Shopkeepers stick price labels, 18 mm high, on the front edge of each wire shelf in a drinks cooler. This part gives them a flat face and covers the cut wire ends. It should go on and come off by hand, without tools, and stay on when bottles are pulled out over it.

The shelf, measured back from the deck wires' front ends (y) and up from its underside (z):
- deck wires, 3 mm thick, 20 mm apart, with their tops at z = 10;
- a 7 mm bar across them, 406 mm long, centred at y = 3.5, z = 13.5;
- a 7 mm frame wire below, centred at y = 8.5, z = 3.5;
- overall width 420 mm.

Cold, damp air. Four a cooler, 16,000 a year.

The same section serves the whole width, so the strip is extruded in white PVC and cut to 420 mm. PVC is springy enough at 1.2 mm to snap over the bar and doesn't mind water.

The front face is 21 mm high, from the shelf's underside up past the bar. It hides the wire ends and leaves flat room for the label below the rounded top edge, which has a 1.5 mm radius for the bottles' sake.

Behind it the section is a hook, 7 mm wide inside, to fit the bar. Its rear leg stops at z = 10 and rests on the deck wires, which carry any push from above. Below that height the back is open, so the frame wire is in nobody's way.

A barb on the rear leg stands in by 0.7 mm at z = 11.3, under the widest part of the bar. Pressing down springs the leg past the bar; a firm pull upward frees it.

The model, in OpenSCAD:

```openscad
/*
Label strip.

A face with a barbed leg that snaps down over the front bar.

Here the deck wires' front ends are at y = 29.5, not 0; z = 0 is the shelf's underside.
*/

$fn = 96;

SHELF_WIRE = 7;
DECK_WIRE = 3;
ROD_Y = 33;  // bar over the front of the deck
SHELF_W = 420;
LABEL_H = 21;
LABEL_T = 1.2;

eps = 0.01;

module blank(r = 1.5) {
    width = SHELF_WIRE + 2 * LABEL_T;
    translate([ROD_Y, 0])
        hull() {
            translate([-width / 2, 0])
                square([width, LABEL_H - r]);
            for (side = [-1, 1])
                translate([side * (width / 2 - r), LABEL_H - r])
                    circle(r);
        }
}

module channel() {
    front = ROD_Y - SHELF_WIRE / 2;
    back = ROD_Y + SHELF_WIRE / 2;
    deck = SHELF_WIRE + DECK_WIRE;
    polygon([
        [front, -eps], [back + LABEL_T + eps, -eps], [back + LABEL_T + eps, deck],
        [back, deck], [back - 0.7, deck + 1.3], [back, deck + 2.7],
        [back, LABEL_H - LABEL_T], [front, LABEL_H - LABEL_T],
    ]);
}

module label_strip() {
    rotate([90, 0, 90])
        linear_extrude(SHELF_W, center = true)
            difference() {
                blank();
                channel();
            }
}

label_strip();
```
